Please draw the roof of a switch cabinet that stands on building sites all winter: rain, snow, -40 °C, protection IP23.

The cabinet's steel front and back walls end level, and their outer faces are 225 mm apart. Take that level as zero. The side walls are 740 mm apart over their outer faces and end 2 mm lower.

Behind the cabinet is a hood with a lid. The fixed halves of the lid's two hinges are welded to the roof's rear edge, 200 mm either side of the middle, so that edge must stay clear for them. Opened fully, the lid folds over and comes to rest on the roof's front edge, 231 mm from the hinge line. It weighs about 6 kg (estimated), with its centre 248 mm from the hinges, so the edge bears 59 x 248 / 231 = 63 N. The lid lies nearly flat there and overhangs the front, so nothing may stand up from the roof.

Yearly need: 300.

The roof has to shed water past the side joints, carry the lid's hinges, and serve as a rest for the open lid.

It is one piece of 2 mm DC01 sheet, laser-cut, with a single bend at each end. It is welded to the walls and powder-coated with the cabinet. Powder does not reach between the folded ends and the side walls, so the edges of these two laps must get a bead of sealant after coating, or they will rust from inside.

The two ends are folded down by 15 mm outside the side walls, 740 mm apart inside and 744 outside. They cover the top 11 mm of each wall, so water drips off beyond the joint. The inside bend radius is 2 mm, and the side walls end 2 mm low, which makes room for it.

Front and rear edges stay flat and flush with the walls, at a depth of 225 mm. A lip at the rear would be in the hinges' way. At the front, the lid's 63 N comes down on the edge right above the front wall, so the thin sheet is not bent by it and needs no stiffener.

The part in FreeCAD (millimetres):

```python
"""Cabinet roof. Origin: middle of its top face, 2 mm above the level at which the front and back walls end."""

import FreeCAD as App
import Part
from FreeCAD import Vector

SHEET, SHEET_R = 2, 2
CAB_X = 370
CAB_FRONT = -520
CAB_BACK = -295
CAB_D = CAB_BACK - CAB_FRONT
LIP = 15


def rounded_block(half_width, top, radius):
    """Block from the lip's lower edge up to top, with the upper edge at each end (the short ones, along y) rounded."""
    block = Part.makeBox(2 * half_width, CAB_D, top + LIP, Vector(-half_width, -CAB_D / 2, -LIP))
    edges = [
        e for e in block.Edges
        if abs(e.CenterOfMass.z - top) < 1e-6 and abs(abs(e.CenterOfMass.x) - half_width) < 1e-6
    ]
    return block.makeFillet(radius, edges)


x = CAB_X + SHEET
outside = rounded_block(x, 0, SHEET_R + SHEET)
inside = rounded_block(x - SHEET, -SHEET, SHEET_R)

result = outside.cut(inside)
Part.show(result)
```
